In a camera head, a small worm on a stepper's shaft needs its far end held by a 626 ball bearing (6 x 19 x 6 mm), which takes all the thrust: 94 N either way at peak torque. Heights are from the flat web that the bracket stands on, and the worm's axis is the origin: the bearing lies from 39 to 45 mm up, the worm is 14 mm across, and its wheel, 38 mm across, is centred 24 mm to one side and 20 mm up. On the other side two of the motor's M3 screws come through the web, 13 mm out and 26 mm apart, and reach in 8 mm. The camera head's walls come within 17.9 mm of the axis on that side and 18 mm beside it, and meet in a corner of 8.5 mm radius. A worm that shifts along its axis would show as shake in the picture.

The wheel takes up one side of the worm, so the bracket is an angle: one leg on the free side and a head over the worm's end. I mill it from 6061 in two set-ups. The outline and the bearing's seat are cut in the first, so the seat is square to the outside.

The leg is 9 mm thick and 35 mm wide, and passes the worm with 1.5 mm to spare. Its outside, with 8 mm corners, stands 0.4 mm off the camera head's walls. Thrust at the axis bends it with 94 N x 13 mm = 1.2 N m, under 5 MPa, so it hardly moves. The two M3 threads in its foot are 9 mm deep. Pulled away from the web, each screw takes about 94 x 17.5 / 4.5 / 2 = 183 N.

The head is 7.8 mm thick. The bearing drops 5.8 mm into it, on to a 2 mm ledge with a 16 mm bore, and two more M3 threads hold a retainer over it. A 626 may be up to 0.12 mm narrower than its nominal 6 mm: in a seat 6 mm deep, the retainer would then land on the head alone, and the worm could shift by that much, which turns the wheel by 0.4 degrees. So the head's top lies 44.8 mm from the web, 0.2 mm under the bearing's nominal face, and the retainer clamps the bearing. I hold the seat's depth within 0.05 mm, so that even the narrowest bearing stands 0.03 mm proud. The head's nose ends 12.5 mm past the axis, about 1.5 mm clear of the wheel.

CAD program (build123d, mm):

```python
"""Worm bracket. An angle that stands on the web, z = 0, with its leg on +x of the worm, and carries the worm's bearing."""

from math import radians, tan
from build123d import *

SIDES = (1, -1)  # left, right
PITCH = {3: 0.5, 4: 0.7, 5: 0.8, 6: 1, 8: 1.25, 10: 1.5, 12: 1.75, 16: 2}
B626 = (6, 19, 6)
H7 = -0.015
WORM_JOURNAL = 38
BRACKET_L, BRACKET_HEAD, BRACKET_LEG, BRACKET_NOSE, BRACKET_R, BRACKET_BORE = WORM_JOURNAL + 1 + B626[2], 8, 9, 12.5, 8, 16
BEARING_PROUD = 0.2  # the head's top lies so far under the bearing's nominal face, so that the retainer clamps a narrow bearing too
RETAINER_SCREWS = [(0, s * 13.5) for s in SIDES]
STEPPER = 35
STEPPER_HOLES = 26


def holes(places, d):
    """Round holes in a sketch, for subtracting."""
    with BuildSketch() as pattern:
        with Locations(*places):
            Circle(d / 2)
    return pattern.sketch


def half_section(points):
    """Radii and heights of a turned piece, ready to revolve about Z."""
    with BuildSketch(Plane.XZ) as section:
        with BuildLine():
            Polyline(*points, close=True)
        make_face()
    return section.sketch


def tapped_hole(d, depth, drilled=0):
    """A blind thread down from z = 0, with its core hole at least three pitches deeper, and the drill's point."""
    core, end = (d - PITCH[d]) / 2, -max(depth + 3 * PITCH[d], drilled)
    with BuildPart() as hole:
        revolve(half_section([(0, 0), (d / 2, 0), (d / 2, -depth), (core, -depth), (core, end), (0, end - core * tan(radians(20)))]), Axis.Z)
    return hole.part


half = STEPPER / 2
with BuildPart() as bracket:
    with BuildSketch():
        with Locations((half, 0)):
            RectangleRounded(half + BRACKET_NOSE, STEPPER, BRACKET_R, align=(Align.MAX, Align.CENTER))
    extrude(amount=BRACKET_L - BEARING_PROUD)
    with Locations((half - BRACKET_LEG, 0, 0)):
        Box(STEPPER, STEPPER, BRACKET_L - BRACKET_HEAD, align=(Align.MAX, Align.CENTER, Align.MIN), mode=Mode.SUBTRACT)
    with Locations((0, 0, BRACKET_L)):
        CounterBoreHole(BRACKET_BORE / 2, (B626[1] - H7) / 2, B626[2], depth=BRACKET_HEAD)
    extrude(Plane.XY.offset(BRACKET_L) * holes(RETAINER_SCREWS, 3), amount=-BRACKET_HEAD, mode=Mode.SUBTRACT)
    for s in SIDES:
        add(Pos(STEPPER_HOLES / 2, s * STEPPER_HOLES / 2) * Rot(180, 0, 0) * tapped_hole(3, 9), mode=Mode.SUBTRACT)

result = bracket.part
```
